An 80 mm long rotor core is stacked from thin sheets, which carry the magnets' flux and torque. Dimensions are from the rotor's axis.

- Shaft seat: 38.05 mm diameter, press fit.
- Eight arc magnets round the rim, inner radius 39 mm, each covering 40° of its 45° pitch and 3 mm thick. They are glued on and must be held at their pitch.
- The core has four packets, each turned 1.25° further than the last beyond whole poles.
- Two 4 mm spring pins, opposite each other on a 47 mm circle, run through the packets and must set that angle.
- Peak torque 50 N m, 2000 rpm; low inertia is wanted.
- 1.6 million a year, all alike.

All four packets must use one sheet, or the line would have to sort four kinds. I give the sheet eight index holes of 4 mm, a pair for each packet. Turning a packet to its own pair sets the 1.25° step.

It is stamped from 0.5 mm M400-50A in a compound die, which cuts bore, holes and rim in one stroke and so keeps them true. The 38 mm bore grips the shaft by 0.05 mm.

The rim is 78 mm across and has eight ribs, 3.3 mm wide and 1 mm high. The magnets leave 5°, or 3.4 mm, between them, so a rib sets their pitch with 0.1 mm to spare.

Eight 15 mm holes under the middles of the poles, where the rim carries least flux, take about 0.87 kg out of the core. They leave 2.5 mm of steel toward the rim and toward the bore.

The part in build123d (millimetres):

```python
"""Rotor lamination."""

import math
from build123d import *

SHEET = 0.5
POLES, PACKETS, SKEW = 8, 4, 1.25
CORE_D, CORE_BORE = 78, 38
LIGHT_D, LIGHT_PCD = 15, 58  # under the middle of each pole, where the rim carries least flux
POLE_RIB_W, POLE_RIB_H = 3.3, 1  # ribs on the sheets' rim set the magnets' pitch
INDEX_D = 4
INDEX_PCD = 47


def polar(radius, angle):
    return radius * math.cos(math.radians(angle)), radius * math.sin(math.radians(angle))


def packet_turn(packet):
    """Each packet is turned on by one pole and one step of the skew."""
    return 360 * packet / POLES + SKEW * (packet - (PACKETS - 1) / 2)


INDEX_ANGLES = (180 / POLES, 180 / POLES + 180)
INDEX_HOLES = [polar(INDEX_PCD / 2, a - packet_turn(k)) for a in INDEX_ANGLES for k in range(PACKETS)]


def rotor_outline():
    with BuildSketch() as rim:
        Circle(CORE_D / 2)
        with PolarLocations(CORE_D / 2, POLES, 180 / POLES):
            RectangleRounded(2 * POLE_RIB_H, POLE_RIB_W, 0.3)
    return rim.sketch


with BuildPart() as sheet:
    with BuildSketch():
        add(rotor_outline())
        Circle(CORE_BORE / 2, mode=Mode.SUBTRACT)
        with PolarLocations(LIGHT_PCD / 2, POLES):
            Circle(LIGHT_D / 2, mode=Mode.SUBTRACT)
        with Locations(*INDEX_HOLES):
            Circle(INDEX_D / 2, mode=Mode.SUBTRACT)
    extrude(amount=SHEET)

result = sheet.part
```
